In an outdoor meter box, each plug-in meter's contacts stand on two insulating blocks. A support must carry these blocks at the right height off the box's back and earth the wire loops on which the meter rests.

Origin: the meter's centre, on the back's inner face; x across, y up.

- The back is painted steel. It has clinched M6 studs, 10.5 mm high, at x = ±68, y = 0.
- The blocks' feet lie 50 mm off the back. Their M5 screws are at x = ±36.5, y = ±18.5.
- The loops are 3.5 mm sprung wire, lying on the same face. Their ends hook backward at x = ±27, y = ±26, and need bare metal to press on.
- 334 N may hang on the meter, 183 mm in front of the back. Cable screws add 23 N m of torque.
- A live bus has its lower edge at y = 73.5; keep 9.5 mm away.
- -30 to 60 °C. Yearly need: 40,000.

A hat section reaches from the back to the blocks in one piece. Its deck is 108 mm wide and 50 mm high, and its feet spread to 162 mm, so a spanner reaches the stud nuts beside the legs.

The hanging meter tries to tip it: 334 x 0.183 = 61 N m. It would turn about the feet's lower edge, 40 mm below the studs, so the two studs share 61 / 0.04 = 1.5 kN. That is why it is 80 mm tall on the wall; a narrower strip would load the studs more.

The sheet is 3 mm thick. Collars drawn 2 mm below the deck lengthen the M5 threads to 5 mm, a full diameter, without weld nuts.

Four slots, 6 x 4 mm, take the wire hooks, which press on their sides. The galvanised steel is left unpainted, so these contacts carry the earth. The feet lie on the back's paint, so their nuts and the clinched studs pass the earth on to the box.

At 40,000 a year a progressive die pierces, collars, taps and folds it. The holes keep clear of the bends.

CAD program (CadQuery, mm):

```python
"""Bridge."""

import cadquery as cq

JAW_X = 36.5
M6_HOLE = 6.6
BRIDGE_T, BRIDGE_H, BRIDGE_W, BRIDGE_TOP, BRIDGE_L, BRIDGE_STUD_X = 3, 50, 80, 108, 162, 68  # legs and feet
BLOCK_SCREW_Y = 18.5
WIRE_D = 3.5
WIRE_FOOT_Y = 26
WIRE_HOOK_X, WIRE_SLOT_L, WIRE_SLOT_W = 27, 6, 4  # the wire's ends hook into the bridge
WIRE_SLOTS = [(sx * (WIRE_HOOK_X + 1), sy * (WIRE_FOOT_Y + (WIRE_SLOT_W - WIRE_D) / 2)) for sx in (-1, 1) for sy in (-1, 1)]


def mirrored(half):
    """A path that is symmetric about its first coordinate, from its right half."""
    return [(-u, v) for u, v in reversed(half)] + half


LEG_OUT = BRIDGE_TOP / 2
LEG_IN = LEG_OUT - BRIDGE_T
UNDERSIDE = mirrored([(LEG_IN, BRIDGE_H - BRIDGE_T), (LEG_IN, 0), (BRIDGE_L / 2, 0)])
UPPERSIDE = mirrored([(LEG_OUT, BRIDGE_H), (LEG_OUT, BRIDGE_T), (BRIDGE_L / 2, BRIDGE_T)])
BRIDGE_TAPS, COLLAR_H = [(x, y) for x in (-JAW_X, JAW_X) for y in (-BLOCK_SCREW_Y, BLOCK_SCREW_Y)], 2


def at_corner(*corners):
    """A test for edges along Y that stand on one of the corners (|x|, z)."""
    return lambda e: any(
        abs(abs(e.Center().x) - x) < 0.01 and abs(e.Center().z - z) < 0.01 for x, z in corners
    )


# the bent strip, centred on y = 0
bridge = (
    cq.Workplane("XZ")
    .polyline(UNDERSIDE + UPPERSIDE[::-1])
    .close()
    .extrude(BRIDGE_W / 2, both=True)
)
bridge = (
    bridge.edges("|Y")
    .filter(at_corner((LEG_IN, 0), (LEG_OUT, BRIDGE_H)))
    .fillet(2 * BRIDGE_T)
)
bridge = (
    bridge.edges("|Y")
    .filter(at_corner((LEG_OUT, BRIDGE_T), (LEG_IN, BRIDGE_H - BRIDGE_T)))
    .fillet(BRIDGE_T)
)

# collars under the top, with their tap holes
collars = (
    cq.Workplane("XY", origin=(0, 0, BRIDGE_H - BRIDGE_T - COLLAR_H))
    .pushPoints(BRIDGE_TAPS)
    .circle((5 + BRIDGE_T) / 2)
    .extrude(COLLAR_H)
)
taps = cq.Workplane("XY").pushPoints(BRIDGE_TAPS).circle(5 / 2).extrude(BRIDGE_H)
bridge = bridge.union(collars).cut(taps)

# stud holes in the feet
studs = (
    cq.Workplane("XY")
    .pushPoints([(-BRIDGE_STUD_X, 0), (BRIDGE_STUD_X, 0)])
    .circle(M6_HOLE / 2)
    .extrude(BRIDGE_H)
)
slots = (
    cq.Workplane("XY")
    .pushPoints(WIRE_SLOTS)
    .slot2D(WIRE_SLOT_L, WIRE_SLOT_W)
    .extrude(BRIDGE_H)
)

result = bridge.cut(studs).cut(slots)
```
